An 8 inch display of 0.38 kg has to be held on the front of a robot's mast. The mast is two uprights of 40 × 40 slotted profile, with their slots 32 mm to each side of the display's middle and M6 nuts in the slots. The display is 190 mm wide and 148 mm high, with a flat back that has four M4 threads, 6 mm deep, at 70 mm to each side and 37.5 mm above and below its middle. Nothing of the mounting may show from the front. People will push against the screen now and then. The yearly number is ten.

The display's threads lie outside the uprights and the slots lie inside them, so a flat plate can join the two. It is cut by laser from 6 mm 6061-T6, 160 × 95 mm, and hides behind the display.

Two countersunk M6 screws fix it to the slot nuts. Their heads must lie below the surface, because the display's back covers them. The countersinks go 3.7 mm deep, which leaves 2.3 mm of straight hole in the 6 mm.

The display then goes on with four M4 × 10 screws from behind, which reach 4 mm into its threads. Their holes are 70 mm out, and the uprights end at 52 mm, so heads and key have free access. That sets the order: plate first, display second. The holes are drilled and countersunk in a jig, and the plate is anodised.

The model, in build123d:

```python
"""Display plate."""

from collections import namedtuple
from functools import cache
from build123d import *

CLEARANCE = {2: 2.4, 2.9: 3.3, 3: 3.4, 4: 4.5, 4.2: 4.6, 5: 5.5, 6: 6.6, 8: 8.5}
SUNK_HEAD = 2.24  # ISO 10642: head over thread diameter
SUNK = 0.25  # a countersunk head lies this far under the face
DOWN = (0, 0, -1)
POST_Y = 32
DISPLAY_SCREWS = (70, 37.5)
DISPLAY_PLATE = 6
Bore = namedtuple("Bore", "at along d depth tap thread sink ream", defaults=(0, 0, 0, 0))


def clear(at, along, m, wall, sunk=False):
    """A clearance hole through a wall for a screw of size m."""
    return Bore(tuple(at), tuple(along), CLEARANCE[m], wall + 0.5, sink=SUNK_HEAD * m + 2 * SUNK if sunk else 0)


def grid(xs, ys):
    return [(x, y) for x in xs for y in ys]


def both(v):
    return (-v, v)


def facing(at, way):
    """The place at a point whose z axis looks that way."""
    return Plane(origin=tuple(at), z_dir=tuple(way)).location


def chamfered(corners):
    """The corners of an outline; one with a third number is chamfered by that much."""
    points = []
    for k, corner in enumerate(corners):
        here = Vector(corner[:2])
        sides = (corners[k - 1], corners[(k + 1) % len(corners)]) if len(corner) > 2 else ()
        points += [here + (Vector(side[:2]) - here).normalized() * corner[2] for side in sides] or [here]
    return [(p.X, p.Y) for p in points]


def outline(corners, plane=Plane.XZ, radius=0):
    with BuildSketch(plane) as sketch:
        Polygon(*chamfered(corners), align=None)
        if radius:
            fillet(sketch.vertices(), radius)
    return sketch.sketch


@cache
def cutter(d, depth, tap, thread, sink, ream):
    """What drill, tap, reamer and countersink take out, along +z from the face."""
    mouth = (tap or ream or d) / 2
    side = [(sink / 2 + 0.3, -0.3), (mouth, sink / 2 - mouth)] if sink else [(mouth, -0.3)]
    if tap or ream:
        side += [(mouth, thread), (d / 2, thread)]
    with BuildPart() as tool:
        revolve(outline([(0, -0.3), *side, (d / 2, depth), (0, depth + 0.3 * d)]), Axis.Z)
    return tool.part


def drill(holes):
    """Cuts the holes into the piece that is being built."""
    add([facing(h.at, h.along) * cutter(*h[2:]) for h in holes], mode=Mode.SUBTRACT)


def display_plate_holes():
    return ([clear((x, y, DISPLAY_PLATE), DOWN, 4, DISPLAY_PLATE) for x, y in grid(both(DISPLAY_SCREWS[0]), both(DISPLAY_SCREWS[1]))]
            + [clear((x, 0, DISPLAY_PLATE), DOWN, 6, DISPLAY_PLATE, sunk=True) for x in both(POST_Y)])


drilled = True

with BuildPart() as plate:
    with BuildSketch():
        RectangleRounded(2 * DISPLAY_SCREWS[0] + 20, 2 * DISPLAY_SCREWS[1] + 20, 6)
    extrude(amount=DISPLAY_PLATE)
    if drilled:
        drill(display_plate_holes())

result = plate.part
```
